- Job: backs up a bracket cheek where the excavator's rear pin passes through, and guides the excavator's arm sideways.
- Datum: pin axis and the cheek's inner face.
- Pin: 39.9 mm, pushed in by hand from outside, through both cheeks in one line.
- Cheek: 15 mm structural steel, rounded to 47 mm radius about the pin.
- Base plate: welded in between the cheeks after this piece; its nearest corner is 42.5 mm from the pin axis.
- Arm: needs a 140 mm gap, while the cheeks' inner faces are 170 mm apart. There is one piece on each cheek.
- Load: 75 kN from the pin at full breakout, in either direction.
- Outdoors, in mud and salt.
- 500 a year.

The gap sets the thickness: (170 − 140) / 2 = 15 mm on each side. The same 15 mm doubles the length that bears on the pin. On the cheek alone 75 kN would give 125 MPa; on both together it is about 65 MPa, allowing for the chamfer.

A plain disc of S355, laser-cut and welded to the cheek, is enough. I make it 76 mm across. That leaves 18 mm of steel round the hole, and a 9 mm ledge on the cheek's rounded end for the fillet weld. The fillet is 6 mm, since a smaller one on 15 mm plates cools too fast and may crack. At the base plate's corner there is only 42.5 − 38 = 4.5 mm, so just there the weld's toe is ground back to 4 mm before the plate goes in. The disc's share of the load, about 36 kN, puts some 36 MPa on the weld's 4.2 mm throat. The 40 mm hole is bored through both cheeks and both discs after welding, since separate holes would not line up for a pin with 0.1 mm of play. A 1 mm chamfer on the arm's side leads the pin in when it comes across the gap.

The model, in CadQuery:

```python
"""Pin boss."""

import cadquery as cq

CHEEK_IN = 85
ARM_WIDTH = 140  # between the two bosses, for the excavator's arm
DOUBLER_T = CHEEK_IN - ARM_WIDTH / 2
CARRIER_D = 40
BOSS_D = 76

boss = (
    cq.Workplane("XY")
    .circle(BOSS_D / 2)
    .circle(CARRIER_D / 2)
    .extrude(DOUBLER_T)
    .faces(">Z")
    .edges(cq.selectors.RadiusNthSelector(0))
    .chamfer(1)
)

result = boss
```
